Design the fitting that passes air from a small tube into a finger's bellows, inside an anchor 19 mm long. Take the anchor's middle on the air axis as datum. From one side comes a TPU tube of 3 mm bore and 5 mm outside. From the other comes a soft TPE neck of 5.2 mm bore and 7.6 mm outside, whose end stops 2.5 mm from the datum. The fitting is dropped in from above. Two upright prongs stand 3.9 to 5.1 mm either side of the axis, each with a notch 2.4 mm wide whose floor is 2.0 mm below the axis. Air runs from -0.8 to +1.4 bar. The bellows pushes with 19 N and pulls with 11 N. Both joints must stay tight without clips, and 100,000 are needed a year.

Two different bores must be sealed on one axis, so this is a double-ended barb with a flange between, in acetal.

The tube's barb is 6.5 mm long, with a 3.5 mm stem and a 3.9 mm crest. Its tip is 2.6 mm, so it enters a 3 mm bore easily. The neck's side has a 5.7 mm stem and a 6.0 mm crest, and ends 9 mm from the datum, just inside the anchor.

The flange is 7.6 mm in diameter, which fits between the prongs, and 2 mm thick. Its ears, 10.4 mm across and 3.6 mm high, sit in the notches with 0.2 mm before, behind and below. The 19 N shears them over 2 x 7.2 mm², only 1.3 MPa.

The bore is 1.4 mm under the small barb to keep its wall, and opens to 2.9 mm within the flange. The mould parts along the axis, but sleeved pins form the barbs' cones, so no parting line crosses a sealing crest.

CAD program (build123d, mm):

```python
"""Inlet nipple. Joins a branch tube to a digit's first neck"""

from build123d import *

ANCHOR_L = {"base": 19, "joint": 16, "tip": 11}
NECK_R = 3.8
NECK_BORE_R = 2.6
NECK_L = 7
TUBE_BORE_R = 1.5
BARB_L = 6.5
BARB_CONE = 3
STEM_GRIP = 0.25
BARB_GRIP = 0.45
NECK_GRIP = 0.4
BARB_LEAD, LEAD_L = 0.2, 0.7  # each tip starts 0.4 under the bore that it enters, and leads in at 30 degrees or less
PORT_R = 0.7
NIPPLE_BORE_R = 1.45
FLANGE_T = 2
EAR_SPAN = 10.4
EAR_H = 3.6
BASE_NECK_END = ANCHOR_L["base"] / 2 - NECK_L


def barb(x, way, bore_r, length=BARB_L, cone=BARB_CONE):
    """The outline of a barb for a tube of that bore, from its shoulder at x to its tip."""
    crest, tip = x + way * (length - cone), x + way * length
    if bore_r == NECK_BORE_R:
        flank = [(crest, bore_r + NECK_GRIP)]
    else:  # the small barbs keep their wall up to a short, steeper tip
        flank = [(crest, bore_r + BARB_GRIP), (tip - way * LEAD_L, bore_r + BARB_LEAD)]
    return [(x, bore_r + STEM_GRIP), (crest, bore_r + STEM_GRIP), *flank, (tip, bore_r - BARB_LEAD)]


def turned(outline):
    """A solid of revolution about X, inside the outline (x, radius)."""
    with BuildPart() as body:
        with BuildSketch():
            with BuildLine():
                Polyline((outline[0][0], 0), *outline, (outline[-1][0], 0), close=True)
            make_face()
        revolve(axis=Axis.X)
    return body.part


face = FLANGE_T / 2
with BuildPart() as nipple:
    add(turned([*reversed(barb(-face, -1, TUBE_BORE_R)), (-face, NECK_R), (face, NECK_R), (face, NECK_BORE_R + STEM_GRIP),
                *barb(BASE_NECK_END, 1, NECK_BORE_R)[1:]]))
    Box(FLANGE_T, EAR_SPAN, EAR_H)
    add(turned([(-face - BARB_L, PORT_R), (0, PORT_R), (face, NIPPLE_BORE_R), (BASE_NECK_END + BARB_L, NIPPLE_BORE_R)]), mode=Mode.SUBTRACT)

result = nipple.part
```
